Laboratory staff press this cap with the thumb for about 500 samples a day, and turn it with their fingertips to set a pipette's volume. Heights count from the shoulder of the hub that carries it.
- The hub is ABS, with a Ø14 mm shoulder and a Ø11.3 mm spigot 2 mm high. Cap and hub stay together for good.
- Inside the spigot a Ø3.3 mm peg rises to 6.6 mm.
- Breaking the setting loose takes 59 N mm, and the fingertips may need 6 N at most.
- The thumb may press with 40 N anywhere, the rim included.
- At the end of the stroke the pipette's body comes within 3.9 mm below the shoulder.
- The cap is wiped with 70% ethanol and must not hurt a thumb.
- Production is 10,000 a year.

Turning sets the diameter. At Ø24 mm, 59 N mm needs 59/12 = 4.9 N at the rim, inside the 6 N allowed. Twenty flutes 0.3 mm deep give the fingertips hold.

The top is a smooth dome, which spreads the thumb's force and wipes clean. Its crown stands 8.8 mm above the shoulder, so a 1.8 mm skin clears the peg by 0.4 mm.

It is moulded in ABS like the hub, so the two can be welded ultrasonically. A ring under the dome, Ø14 outside and Ø11.4 mm inside, slips over the spigot and stands on the shoulder. A centred 40 N loads its 52 mm² with 0.8 MPa. Flat on flat, the weld would be weak and uneven, so the ring's end has an energy director: a pointed ridge all round, 0.3 mm high and 0.6 mm wide at its foot. It melts in the weld and lets the ring down on the shoulder.

The rim overhangs that ring by 5 mm. Four ribs, 1.1 mm thick, tie the two together, so that a press at the edge doesn't rest on the skin alone. The inside is open below, which keeps walls even and lets a plain core form it. The rim ends 0.6 mm below the shoulder and hides the joint.

The model, in build123d:

```python
"""Push button. Domed cap with a fluted rim; four ribs tie the rim to the ring that takes the hub.
z = 0 is the rim's lower edge, 0.6 mm below the hub's shoulder."""

from build123d import *

DRAFT = 0.6
BUTTON_D = 24
BUTTON_RIM = 4.2
BUTTON_H = 9.4
BUTTON_FLUTES = 20
BUTTON_WALL, BUTTON_RIBS, RIB_SETBACK = 1.8, 4, 0.6
HUB_D = 14
HUB_SPIGOT = 11.4
RIDGE_H, RIDGE_W = 0.3, 0.6  # energy director on the ring's end; it melts in the weld


def turned(*points, rounds=()):
    """A solid of revolution about z from (radius, height) corners; rounds are (corner's number, radius)."""
    with BuildPart() as solid:
        with BuildSketch(Plane.XZ) as section:
            with BuildLine():
                Polyline(*points, close=True)
            make_face()
            for corner, radius in rounds:
                fillet(section.vertices().sort_by_distance((*points[corner], 0))[0], radius)
        revolve(axis=Axis.Z)
    return solid.part


r, skin, ridge = BUTTON_D / 2, BUTTON_WALL, (HUB_SPIGOT + HUB_D) / 4
with BuildPart() as hollow:
    with BuildSketch(Plane.XZ):
        with BuildLine():
            Polyline((0, BUTTON_H - skin), (0, 0), (r - skin, 0), (r - skin - 0.1, BUTTON_RIM - 0.3))
            TangentArc((0, BUTTON_H - skin), (r - skin - 0.1, BUTTON_RIM - 0.3), tangent=(1, 0))
        make_face()
    revolve(axis=Axis.Z)
    add(turned((HUB_SPIGOT / 2, RIB_SETBACK), (ridge - RIDGE_W / 2, RIB_SETBACK), (ridge, RIB_SETBACK - RIDGE_H), (ridge + RIDGE_W / 2, RIB_SETBACK),
               (HUB_D / 2, RIB_SETBACK), (HUB_D / 2 + 0.1, BUTTON_H), (HUB_SPIGOT / 2 - 0.1, BUTTON_H)), mode=Mode.SUBTRACT)
    with BuildSketch(Plane.XY.offset(RIB_SETBACK)):
        with PolarLocations((r + HUB_D / 2) / 2 - 0.5, BUTTON_RIBS):
            Rectangle(r - HUB_D / 2, 1.1)
    extrude(amount=BUTTON_H, taper=-DRAFT, mode=Mode.SUBTRACT)
with BuildPart() as button:
    with BuildSketch(Plane.XZ) as section:
        with BuildLine():
            Polyline((0, BUTTON_H), (0, 0), (r, 0), (r - 0.1, BUTTON_RIM + 0.6))
            TangentArc((0, BUTTON_H), (r - 0.1, BUTTON_RIM + 0.6), tangent=(1, 0))
        make_face()
        fillet(section.vertices().sort_by_distance((r, BUTTON_RIM, 0))[0], 1.5)
    revolve(axis=Axis.Z)
    with BuildSketch():
        with PolarLocations(r + 1.7, BUTTON_FLUTES, start_angle=180 / BUTTON_FLUTES):
            Circle(2)
    extrude(amount=BUTTON_H, taper=-DRAFT, mode=Mode.SUBTRACT)
    add(hollow.part, mode=Mode.SUBTRACT)

result = button.part
```
